- Grounds a transceiver's metal body to the cage that it plugs into, on all four sides.
- Datum: y = 0 at the body's stop face, nose toward -y; z = 0 at the underside; mm.
- Body: 13.55 x 8.55, with a seat all round of 13.15 x 8.15, corners 0.6, from y = -5.9 to 0. The part goes on from above.
- Cage: 14 x 8.95 inside. Contact force 4 to 9 N a side, within 10 of the stop. The body enters nose first, many times.
- Latch: a strip 5.1 wide in the middle of the underside must stay free.
- Two M1.6 screws come from below at x = ±4.1, y = -10, with 2.8 heads. Pockets there, 3.0 wide, run from y = -11.6 to the seat and have their faces at z = 0.8.
- 0 to 70 °C; 200,000 a year.

Contact on four sides with only 0.2 of depth to lie in points to thin spring strip: stainless 301, 0.15 thick. A progressive die slots and arches the fingers and a multi-slide wraps the band, which suits 200,000 a year.

The band lies at the nose end of the seat, 0.05 below the body's surface. The fingers slope outward from it toward the stop, so the cage presses them in instead of catching them. They stand 14.55 across, so each flank yields (14.55 - 14) / 2 = 0.28. The tips turn back in.

There are nine fingers on top, five on each flank, and two wider ones on each side of the latch. The band is open underneath, so it can be sprung over the body. Its two ends carry feet that step up into the pockets and are clamped by the screws.

Estimated forces are 4.7 N on each flank and 5.5 N above and below, still to be measured. Stress nears 1,200 MPa in the tightest cage. Full-hard 301 yields at about 965 MPa and would take a set there, so the strip must be ordered extra hard, with a yield strength of at least 1,300 MPa.

CAD program (FreeCAD, mm):

```python
"""EMI spring collar."""

import math

import FreeCAD as App
import Part
from FreeCAD import Vector

BODY_W = 13.55
BODY_H = 8.55
RECESS_DEPTH = 0.2
RECESS_R = 0.6
SCREW_HEAD = (2.8, 0.5)
SCREW_AT = [(-4.1, -10), (4.1, -10)]
CLEAR_D = 1.8
COLLAR_T, COLLAR_R, COLLAR_Y = 0.15, RECESS_R, -5.8
FOOT_W, FOOT_Z = 2.6, 0.8  # its two feet lie under the screws' heads, in pockets of the body
FOOT_X, BAND_Z = SCREW_AT[1][0] - FOOT_W / 2, RECESS_DEPTH - COLLAR_T / 2
FOOT_LINE = [(COLLAR_Y, BAND_Z), (-6.3, BAND_Z), (-7.5, FOOT_Z - COLLAR_T / 2), (SCREW_AT[0][1] - SCREW_HEAD[0] / 2, FOOT_Z - COLLAR_T / 2)]
FINGER_LINE = [(-4, 0), (-3.8, 0), (-0.7, 0.56), (-0.2, 0.46)]  # the tips stay clear of the seat
FINGER_SLOT, TOP_FINGERS, TOP_PITCH, SIDE_FINGERS, SIDE_PITCH = 0.25, 9, 1.35, 5, 1.43
UNDER_XS, UNDER_PITCH = (3.55, 5.2), 1.65  # two wider fingers each side of the latch
COLLAR_W, COLLAR_H = BODY_W - 2 * RECESS_DEPTH, BODY_H - 2 * RECESS_DEPTH


def bent(line, t, r, width, x=0):
    """A strip bent along its middle line (y, z) with inside radius r."""
    points = [Vector(x, y, z) for y, z in line]
    radius = r + t / 2
    edges = []
    start = points[0]
    for before, corner, after in zip(points, points[1:], points[2:]):
        u = (before - corner).normalize()
        v = (after - corner).normalize()
        half = u.getAngle(v) / 2
        a = corner + u * (radius / math.tan(half))
        b = corner + v * (radius / math.tan(half))
        middle = corner + (u + v).normalize() * (radius / math.sin(half) - radius)
        edges += [Part.makeLine(start, a), Part.Arc(a, middle, b).toShape()]
        start = b
    edges.append(Part.makeLine(start, points[-1]))

    # every line sets out along y, so the section stands in XZ
    corners = [(-1, -1), (1, -1), (1, 1), (-1, 1), (-1, -1)]
    section = Part.makePolygon([points[0] + Vector(i * width / 2, 0, k * t / 2) for i, k in corners])
    return Part.Wire(edges).makePipeShell([section], True, False)


def row(count, pitch):
    return [(k - (count - 1) / 2) * pitch for k in range(count)]


def band_line():
    """The middle line (x, z) of the collar's band, from foot to foot."""
    x = (COLLAR_W + COLLAR_T) / 2
    half = [(x, BODY_H - BAND_Z), (x, BAND_Z), (FOOT_X, BAND_Z)]
    return [(-x, z) for x, z in half[::-1]] + half


band_end = FINGER_LINE[0][0]
collar = bent(band_line(), COLLAR_T, COLLAR_R, band_end - COLLAR_Y, (band_end + COLLAR_Y) / 2).rotated(Vector(0, 0, 0), Vector(0, 0, 1), 90)
collar = collar.multiFuse([bent(FOOT_LINE, COLLAR_T, COLLAR_R, FOOT_W, x) for x, _ in SCREW_AT])
for x, y in SCREW_AT:
    collar = collar.cut(Part.makeCylinder(CLEAR_D / 2, FOOT_Z, Vector(x, y, 0)))

flank, under = row(SIDE_FINGERS, SIDE_PITCH), [side * x for x in UNDER_XS for side in (-1, 1)]
rows = [(0, COLLAR_H, TOP_PITCH, row(TOP_FINGERS, TOP_PITCH)), (180, COLLAR_H, UNDER_PITCH, under), (90, COLLAR_W, SIDE_PITCH, flank), (-90, COLLAR_W, SIDE_PITCH, flank)]
fingers = []
for turn, span, pitch, places in rows:
    finger = bent(FINGER_LINE, COLLAR_T, COLLAR_R, pitch - FINGER_SLOT)
    for x in places:
        fingers.append(
            finger.translated(Vector(x, 0, (span + COLLAR_T) / 2))
            .rotated(Vector(0, 0, 0), Vector(0, 1, 0), turn)
            .translated(Vector(0, 0, BODY_H / 2))
        )

result = collar.multiFuse(fingers).removeSplitter()
Part.show(result)
```
